A hydraulic cylinder levels the upper works of a tracked glazing robot, and a pair of these parts anchors its lower end to the upright rear plate of the chassis. The cylinder's eye is 88 mm wide on a 35 mm pin, whose axis lies 45 mm behind the plate; the pin's head and cap bear 128 mm apart, and the cylinder leaves rearward at 30 degrees above level when the upper works stand square to the chassis, and swings between 13 and 45 degrees as it levels them. It pushes with up to 159 kN and pulls with up to 128 kN, in rain and dirt, and 60 parts are wanted a year.

Each lug takes half the push, 80 kN. Between the eye and the pin's head there are 20 mm a side, so 19 mm S355 plate fits with 1 mm beside the eye. The pin then bears on 35 × 19 mm, at 119 MPa.

The profile is laser cut and welded to the chassis by its straight edge. I make that edge 128 mm tall, reaching 90 mm above the pin and 38 below. Under full push the root sees about 70 MPa in bending and 28 in compression, near 100 together; with the cylinder at 45 degrees these are 77 and 23, again 100. The nose is rounded at 36 mm and leaves about 20 mm of steel round the hole; on the pull, tearing out puts 64 kN on 2 × 20 × 19 mm, about 80 MPa.

The 35 mm bore is finished after welding, because both lugs must line up on one pin. A small chamfer leads the pin in.

The model, in build123d:

```python
"""Pitch ram lug, drawn from the side in the robot's frame: the sketch's x runs rearward and its y up.

The chassis plate's rear face lies at x = 360, and the pin's axis at (405, 212).
"""

import math
from build123d import *

T19 = 19.05
LEG_REAR = 360
PITCH_RAM_BASE = (405, 212)


def rim(corners, closed=True):
    """Lines and arcs through the corners (x, y) or (x, y, radius)."""
    points, turns = [Vector(*c[:2]) for c in corners], []
    for k, (corner, here) in enumerate(zip(corners, points)):
        if len(corner) < 3 or not corner[2]:
            turns.append((here, None, here))
            continue
        back, on = (points[k - 1] - here).normalized(), (points[(k + 1) % len(points)] - here).normalized()
        half = math.acos(back.dot(on)) / 2
        run = corner[2] / math.tan(half)
        turns.append((here + back * run, here + (back + on).normalized() * (corner[2] / math.sin(half) - corner[2]), here + on * run))
    edges = []
    for k, (start, middle, end) in enumerate(turns):
        if middle is not None:
            edges.append(Edge.make_three_point_arc(start, middle, end))
        following = turns[(k + 1) % len(turns)][0]
        if (closed or k < len(turns) - 1) and (following - end).length > 1e-6:
            edges.append(Edge.make_line(end, following))
    return Wire(edges)


class Outline(BaseSketchObject):
    """A polygon whose corners may carry a radius."""

    def __init__(self, *corners, mode=Mode.ADD):
        face = Face(rim(corners))
        super().__init__(face if face.normal_at().Z > 0 else -face, mode=mode)


def bores(d, top, *centres):
    """H7 bores with a lead-in chamfer."""
    with Locations(*[(x, y, top) for x, y in centres]):
        CounterSinkHole(d / 2, d / 2 + 1, counter_sink_angle=90)


y, z = PITCH_RAM_BASE
with BuildPart() as lug:
    with BuildSketch():
        Outline((LEG_REAR, z - 38), (y + 38, z - 38, 36), (y + 38, z + 30, 36), (LEG_REAR, z + 90))
    extrude(amount=T19)
    bores(35, T19, PITCH_RAM_BASE)

result = lug.part
```
